In a small survey boat, of which 100 are built a year, a cross wall in the ASA hull carries about 2 kg of electrics on its forward face, shaken by waves. Measured from the centreline (y to starboard) and the keels (z), the hull's inside has its floor at z 4, flanks from about y ±249 there to ±285 at z 200, and a central tunnel whose walls run from about y ±127 at the floor to ±77 at its crown, z 66; the well's flange lies above at z 295.7, and cable ducts 50 wide pass at y ±235 with their undersides at z 200. M4 screws hold the units at (22, 258), (118, 258), (-123, 258), (-1, 258), (-165, 217), (-165, 271), (147, 250), (183, 250) and (±129, 124 and 196), and bilge water must pass along both keels at y ±185.

This wall is a flat plate with a hull-shaped edge, so it is laser cut from 5 mm ASA sheet. The same plastic as the hull glues well to it, and no tool is needed.

The plate stands on the hull's floor with 0.1 mm for glue. At the outer flanks the gap is a little over 1 mm, which takes up the scatter of a formed shell.

Up to z 200 the plate fills the hull's width. There it steps in to y ±196, which leaves two shoulders for the cable ducts. Its top ends 1 mm below the well's flange.

The twelve unit holes are 5 mm across, for heat-set M4 inserts as long as the plate is thick. All units can then be screwed on from the front, with no nut behind. Two round cut-outs of 12 mm radius, centred on the floor at y ±185, let bilge water through.

The part in CadQuery (millimetres):

```python
"""Fore bulkhead."""

import math
import cadquery as cq

WALL = 4
SEAM_Z = 210
DECK_Z = 303
DECK_SLOPE = 1.5
SEAM = [(600, 278), (355, 290), (90, 291), (-177, 288), (-300, 269), (-396, 230), (-470, 167), (-521, 94), (-547, 42), (-556, 0)]
KEEL_EDGE = [(600, 256), (355, 262), (110, 260), (-40, 246), (-120, 222), (-180, 184), (-225, 134), (-256, 78), (-270, 36), (-275, 0)]
TUNNEL_Z, TUNNEL_CROWN, TUNNEL_FOOT = 62, 75, 125  # between the twin hulls
BULKHEAD_T, BULKHEAD_X, BULKHEAD_GAP, SHOULDER_Y, SHOULDER_Z = 5, 5, 1.5, 196, 200
LIMBER_Y, LIMBER_R = 185, 12  # the middle bay drains into the bow's keels
WELL_T = 3
JUNCTION_AT, JUNCTION_LUG, SONAR_BOX_AT, SONAR_BOX_LUG, CONTACTOR_AT, BOX_AT = (70, 258), 48, (-62, 258), 61, (-165, 244), (0, 160)
CONTACTOR_LUG = 27
GNSS_AT = (165, 279)
GNSS_LUGS = (18, 29)
DAMPERS = (36, 129)
SIDES = (-1, 1)  # port, starboard


def tan(degrees):
    return math.tan(math.radians(degrees))


def both(half):
    return half + [(x, -y) for x, y in reversed(half) if y]


SPOTS = [k / 48 for k in range(49)]


# In the flat, x is the boat's y, y is its z and z is its x.
def plan(half, z):
    """The fair curve through a half plan and its mirror image."""
    steps = [math.dist(a, b) for a, b in zip(both(SEAM), both(SEAM)[1:])]
    return cq.Edge.makeSpline(
        [cq.Vector(y, z, x) for x, y in both(half)],
        parameters=[sum(steps[:k]) / sum(steps) for k in range(len(steps) + 1)],
    )


def closed(points):
    return cq.Wire.assembleEdges([cq.Edge.makeSpline(points, parameters=SPOTS), cq.Edge.makeLine(points[-1], points[0])])


def flank(low, z0, high, z1, inset, start, end):
    """The body between two plans, from height start to end, inset square to its skin."""
    a, b, wires = plan(low, z0), plan(high, z1), []
    for z in (start, end):
        f, points = (z - z0) / (z1 - z0), []
        for u in SPOTS:
            p, q = a.positionAt(u, mode="parameter"), b.positionAt(u, mode="parameter")
            way = (a.tangentAt(u, mode="parameter") * (1 - f) + b.tangentAt(u, mode="parameter") * f).normalized()
            out = cq.Vector(-way.z, 0, way.x)
            points.append(p * (1 - f) + q * f - out * (inset * math.hypot(1, (q - p).dot(out) / (z1 - z0))))
        wires.append(closed(points))
    return cq.Solid.makeLoft(wires, True)


def hull_section(x, inset):
    """A plate with the twin hull's section at x, inset from its skin."""
    lean = math.degrees(math.atan2(TUNNEL_FOOT - TUNNEL_CROWN, TUNNEL_Z))
    crown = TUNNEL_CROWN + inset * tan(45 - lean / 2)
    foot = crown + (TUNNEL_Z + inset + 20) * tan(lean)

    # a short length of the hull, with its bilges rounded
    hull = (
        cq.Workplane(obj=flank(KEEL_EDGE, 0, SEAM, SEAM_Z, inset, inset, SEAM_Z + 5))
        .intersect(cq.Workplane().box(800, 600, 100).translate((0, 0, x)))
        .faces("<Y")
        .edges("<X or >X")
        .fillet(16 - inset)
    )
    plate = (
        hull.intersect(cq.Workplane().box(800, 600, 100, centered=(True, True, False)).translate((0, 0, x)))
        .faces("<Z")
        .wires()
        .toPending()
        .extrude(BULKHEAD_T, combine=False)
        .translate((0, 0, -x))
    )

    tunnel = (
        cq.Workplane()
        .polyline([(-foot, -20), (foot, -20), (crown, TUNNEL_Z + inset), (-crown, TUNNEL_Z + inset)])
        .close()
        .extrude(BULKHEAD_T)
        .edges("|Z and >Y")
        .fillet(25 + inset)
    )
    return (
        plate.cut(tunnel)
        .edges("|Z")
        .edges(cq.selectors.BoxSelector((-foot, inset - 1, -1), (foot, inset + 1, BULKHEAD_T + 1)))
        .fillet(12 - inset)
    )


def bulkhead(x, holes):
    """The hull's section, carried up to the well's flange. It stands on the hull's floor, and glue fills the gap to the flanks. In the flat, x is the boat's y."""
    top = DECK_Z - WALL - WELL_T - (x + BULKHEAD_T) * tan(DECK_SLOPE) - 1
    above = cq.Workplane().box(800, 100, 3 * BULKHEAD_T, centered=(True, False, True)).translate((0, SHOULDER_Z, 0))
    shoulders = (
        cq.Workplane()
        .box(2 * SHOULDER_Y, top - SHOULDER_Z, BULKHEAD_T, centered=(True, False, False))
        .translate((0, SHOULDER_Z, 0))
    )
    plate = (
        hull_section(x, WALL + BULKHEAD_GAP)
        .translate((0, 0.1 - BULKHEAD_GAP, 0))
        .cut(above)
        .union(shoulders)
        .edges("|Z")
        .edges(cq.selectors.BoxSelector((-SHOULDER_Y - 1, SHOULDER_Z - 1, -1), (SHOULDER_Y + 1, top + 1, BULKHEAD_T + 1)))
        .fillet(12)
    )
    for y, z, d in holes:
        plate = plate.cut(cq.Workplane().center(y, z).circle(d / 2).extrude(BULKHEAD_T))
    return plate


BULKHEAD_SCREWS = [
    place
    for s in SIDES
    for place in (
        (JUNCTION_AT[0] + s * JUNCTION_LUG, JUNCTION_AT[1]),
        (SONAR_BOX_AT[0] + s * SONAR_BOX_LUG, SONAR_BOX_AT[1]),
        (CONTACTOR_AT[0], CONTACTOR_AT[1] + s * CONTACTOR_LUG),
        (GNSS_AT[0] + s * GNSS_LUGS[0], GNSS_AT[1] - GNSS_LUGS[1]),
    )
]
DAMPER_PLACES = [(BOX_AT[0] + b * DAMPERS[1], BOX_AT[1] + a * DAMPERS[0]) for a in SIDES for b in SIDES]
BULKHEAD_INSERTS = BULKHEAD_SCREWS + DAMPER_PLACES

limbers = [(s * LIMBER_Y, WALL, 2 * LIMBER_R) for s in SIDES]

result = bulkhead(BULKHEAD_X, [(y, z, 5) for y, z in BULKHEAD_INSERTS] + limbers)
```
